Cables and a vacuum hose cross a robot's elbow in a welded sheet duct, and this part is the wall that faces the motor. The loom is 36 mm thick. From the elbow axis, as (back, up), its line runs through (345, 168), (275, 166), (216, 106), (199, 18) and (132, −36), and it leaves through this wall at (0, −4). A bent roof and a bent floor, each of 2 mm sheet, are welded to the wall's inner face along its edges. The floor ends at (23, −36) and leaves a hand hole under the opening, where the wall's lower edge stays free. The far end, tilted by 14°, enters a cast socket. The loom twists in the opening as the forearm swings 130°, and a bought grommet for a 44 mm hole protects it. The shop's deburring drum takes small pieces only, and 200 walls are made a year.

The wall carries hardly any load, so 2 mm of DC01 is enough. It is as thick as the roof and floor, which suits their common weld.

Its outline follows the loom's cranked line and stays 50 to 59 mm deep. Less roof and floor, at least 46 mm is left for a 36 mm loom. The edges are straight facets, because the roof and floor can then be folded on a brake with one bend at each corner. A curved outline would need rolled strips.

A laser cuts outline and opening in one go, with no tool to pay for. The opening is 44 mm across, as the grommet asks, and sits at (0, −4), close to the elbow axis. There the loom twists instead of being dragged round.

At 461 mm the piece is too long for the drum. A brush takes 0.3 mm off the cut edges instead, so that they hold paint and don't cut hands.

The model, in OpenSCAD:

```openscad
// Duct inner side, laid flat: from the elbow axis x runs back and y up, and z runs from the motor's side into the duct.

$fn = 96;

SHEET_EDGE = 0.3;  // what the deburring brush takes off the cut edges of sheet
DUCT_T = 2;
DUCT_ROOF = [[-57, -31], [-57, 24], [21, 24], [65, 4], [116, -6], [150, 10], [177, 49], [189, 107], [228, 159], [287, 198], [339, 194], [391, 207]];
DUCT_FLOOR = [[-57, -32], [16, -33], [55, -52], [100, -59], [126, -63], [192, -33], [231, 35], [243, 91], [268, 125], [299, 139], [352, 142], [404, 155]];
DUCT_PORT = [0, -4, 44];  // faces the motor
eps = 0.01;

DUCT_SIDE = concat(DUCT_FLOOR, [for (i = [len(DUCT_ROOF) - 1 : -1 : 0]) DUCT_ROOF[i]]);

// The unit normal to the left of the line from a to b.
function normal(a, b) = [a.y - b.y, b.x - a.x] / norm(b - a);

// An anticlockwise row of corners, moved inwards by d with mitred corners.
function inset(points, d) =
    let (n = len(points))
    [for (i = [0 : n - 1])
        let (
            p = points[i],
            u = normal(points[(i + n - 1) % n], p),
            v = normal(p, points[(i + 1) % n])
        )
        p + d * (u + v) / (1 + u * v)];

// A sheet with its cut edges broken on both sides.
module sheet(points, t) {
    n = len(points);
    rim = inset(points, SHEET_EDGE);
    polyhedron(
        points = concat(
            [for (p = rim) [p.x, p.y, 0]],
            [for (p = points) [p.x, p.y, SHEET_EDGE]],
            [for (p = points) [p.x, p.y, t - SHEET_EDGE]],
            [for (p = rim) [p.x, p.y, t]]
        ),
        faces = concat(
            [[for (i = [0 : n - 1]) i]],
            [for (k = [0 : 2], i = [0 : n - 1])
                let (j = (i + 1) % n)
                [k * n + i, (k + 1) * n + i, (k + 1) * n + j]],
            [for (k = [0 : 2], i = [0 : n - 1])
                let (j = (i + 1) % n)
                [k * n + i, (k + 1) * n + j, k * n + j]],
            [[for (i = [n - 1 : -1 : 0]) 3 * n + i]]
        )
    );
}

// Cuts a round hole through a sheet, with both its edges broken.
module port(r, t) {
    wide = r + SHEET_EDGE + eps;
    rotate_extrude()
        polygon([
            [0, -eps], [wide, -eps], [r, SHEET_EDGE],
            [r, t - SHEET_EDGE], [wide, t + eps], [0, t + eps]
        ]);
}

difference() {
    sheet(DUCT_SIDE, DUCT_T);
    translate([DUCT_PORT[0], DUCT_PORT[1], 0])
        port(DUCT_PORT[2] / 2, DUCT_T);
}
```
